Needed: a casing for the bent metal bar that arches round a wearer's shoulder between two motors. It shields the bar's edges and carries cables; it bears no arm load. A lid of the same outline closes one side.

Datum: shoulder centre; x outward along the second motor's axis, y forward along the first's, z square to both.

- Bar: 42 mm wide (z ±21), 10 mm thick. Centreline (−33, −124), (70, −124), (130, −64), (130, −24.5); inside bend radius 15.
- An 8 mm plate lies on its outer face forward of y = −49. Four screw heads stand 4 mm off its inner face, round y = −36.5.
- Stop parts: radius 47.5 round the x axis, x = 143 to 147.
- First motor: radius 49 round the y axis. Second motor: starts at x = 149.5.
- Lid: meets the casing at z = 21; M3 screws at (86, −90) and (105, −67).
- Two adhesive cable clips, 10 × 16 mm, on the far side.
- Indoors; five a year.

With no arm load to carry, the casing can be a light PLA print. It is a trough: the bar drops in from the lid's side, and the slot follows its bends with 0.5 mm of play on each face. The trough is printed on its side with the slot upward.

It runs from z = −32 to 21, so 11 mm of floor lies under the bar. That gives the clips a flat face clear of the metal. Behind the bar the wall is 3.5 mm thick, and along the slanted run about 4.4 mm.

Forward, the slot widens for the lapped plate and the four screw heads. A round recess of 48 mm radius clears the stop parts by 0.5 mm. The casing ends at x = 146, 3.5 mm short of the second motor, and starts at x = 55, 6 mm outside the first.

The lid's screws go into two M3 inserts on the inner side of the bend, where the outline is widest. Outer edges are rounded to 4 mm and the ends bevelled.

The model, in OpenSCAD:

```openscad
// Link 1 sleeve.

$fn = 96;
eps = 0.01;

FACE_R = 147;  // output face of the second motor from the shoulder centre
INSERT_D = 3;
INSERT_L = 5;
PRINT_PLAY = 0.5;
ACT_L = 49;
FRONT_PCD = 76;
DOG_T = 4;
DOG_RIM = 9.5;
BACK_Y = 132;
RAIL_W = 20;
YOKE_D = 30;
J1_BEHIND = BACK_Y + RAIL_W + YOKE_D - ACT_L;  // output face of the first motor, behind the shoulder centre
PLATE_W = 42;
PLATE_T = 10;
PLATE_BEND = 15;
PLATE_CUT = 60;
BRACKET_T = 8;
BRACKET_END = -49;
BRACKET_X = FACE_R - DOG_T - BRACKET_T;
PLATE_Y = DOG_T + PLATE_T / 2 - J1_BEHIND;
PLATE_X = BRACKET_X - PLATE_T / 2;
PLATE_PATH = [[-33, PLATE_Y], [PLATE_X - PLATE_CUT, PLATE_Y], [PLATE_X, PLATE_Y + PLATE_CUT], [PLATE_X, 0]];
LAP_Y = -36.5;
SLEEVE_W = 64;
SLEEVE_CORNER = 6;
SLEEVE_EDGE = 4;
SLEEVE_BEVEL = 8;
SLEEVE = [[55, -115], [65, -104], [107, -50], [119, -22.5], [146, -22.5], [146, -62], [75, -133], [55, -133]];
SLEEVE_SCREWS = [[86, -90], [105, -67]];

function unit(v) = v / norm(v);
function right(v) = [v.y, -v.x];

// The arc that rounds corner b of the path a-b-c, on a line that runs d to the right of the path.
function corner(a, b, c, r, d = 0) =
    let (
        u = unit(b - a),
        v = unit(c - b),
        turn = atan2(cross(u, v), u * v),
        s = sign(turn),
        centre = b - s * r * (right(u) + right(v)) / (1 + u * v),
        start = atan2(u.y, u.x),
        n = ceil(abs(turn) * $fn / 360)
    )
    [for (i = [0:n]) let (t = start + turn * i / n) centre + s * (r + s * d) * [sin(t), -cos(t)]];

// A clockwise outline with rounded corners, drawn in by inset.
function outline(points, radius, inset = 0) =
    let (n = len(points))
    [for (i = [0:n - 1]) each corner(points[(i + n - 1) % n], points[i], points[(i + 1) % n], radius, inset)];

// An open path with rounded bends, moved d to its right.
function beside(points, radius, d) =
    let (n = len(points))
    [
        points[0] + d * right(unit(points[1] - points[0])),
        for (i = [1:n - 2]) each corner(points[i - 1], points[i], points[i + 1], radius, d),
        points[n - 1] + d * right(unit(points[n - 1] - points[n - 2]))
    ];

// The section of a strip that is bent along its middle line, with an inside radius.
module bent(points, thickness, radius) {
    r = radius + thickness / 2;
    far_side = beside(points, r, -thickness / 2);
    polygon(concat(
        beside(points, r, thickness / 2),
        [for (i = [len(far_side) - 1:-1:0]) far_side[i]]
    ));
}

// The sleeve's outline from z = 0 up to height, with a rounded lower edge.
module rounded_block(points, radius, edge, height) {
    steps = $fn / 4;
    levels = concat(
        [for (i = [0:steps]) let (a = 90 * i / steps) [edge * (1 - sin(a)), edge * (1 - cos(a))]],
        [[0, height]]
    );
    rings = [for (l = levels) [for (p = outline(points, radius, l[0])) [p.x, p.y, l[1]]]];
    n = len(rings[0]);
    top = len(rings) - 1;
    polyhedron(
        points = [for (ring = rings) each ring],
        faces = concat(
            [[for (k = [n - 1:-1:0]) k]],
            [for (i = [0:top - 1], k = [0:n - 1])
                let (
                    a = i * n + k,
                    b = i * n + (k + 1) % n
                )
                each [[a, b, b + n], [a, b + n, a + n]]],
            [[for (k = [0:n - 1]) top * n + k]]
        ),
        convexity = 6
    );
}

module below() {
    size = 400;
    translate([0, 0, -size / 2]) cube(size, center = true);
}

// Bevels both ends of the sleeve's lower face, and clears the way of the stop parts.
module trim_sleeve() {
    z = SLEEVE_BEVEL - SLEEVE_W / 2;
    translate([min([for (p = SLEEVE) p.x]), 0, z]) rotate([0, 45, 0]) below();
    translate([0, max([for (p = SLEEVE) p.y]), z]) rotate([45, 0, 0]) below();
    translate([FACE_R - DOG_T - PRINT_PLAY, 0, 0])
        rotate([0, 90, 0])
            cylinder(d = FRONT_PCD + 2 * (DOG_RIM + PRINT_PLAY), h = DOG_T, $fn = 192);
}

// Flat-bottomed holes, down from the sleeve's upper face.
module insert_holes() {
    depth = INSERT_L + 3;
    for (p = SLEEVE_SCREWS)
        translate([p.x, p.y, PLATE_W / 2 - depth])
            cylinder(d = INSERT_D + 1, h = depth + eps);
}

difference() {
    translate([0, 0, -SLEEVE_W / 2])
        rounded_block(SLEEVE, SLEEVE_CORNER, SLEEVE_EDGE, (SLEEVE_W + PLATE_W) / 2);

    translate([0, 0, -PLATE_W / 2])
        linear_extrude(PLATE_W + eps, convexity = 6) {
            bent(PLATE_PATH, PLATE_T + 2 * PRINT_PLAY, PLATE_BEND - PRINT_PLAY);
            // room for the lap joint and its screw heads
            translate([BRACKET_X, BRACKET_END - PRINT_PLAY])
                square([BRACKET_T + PRINT_PLAY, -BRACKET_END]);
            translate([PLATE_X - PLATE_T / 2 - 4.5, LAP_Y - 19 / 2])
                square([PLATE_T / 2 + 4.5, 19]);
        }

    trim_sleeve();
    insert_holes();
}
```
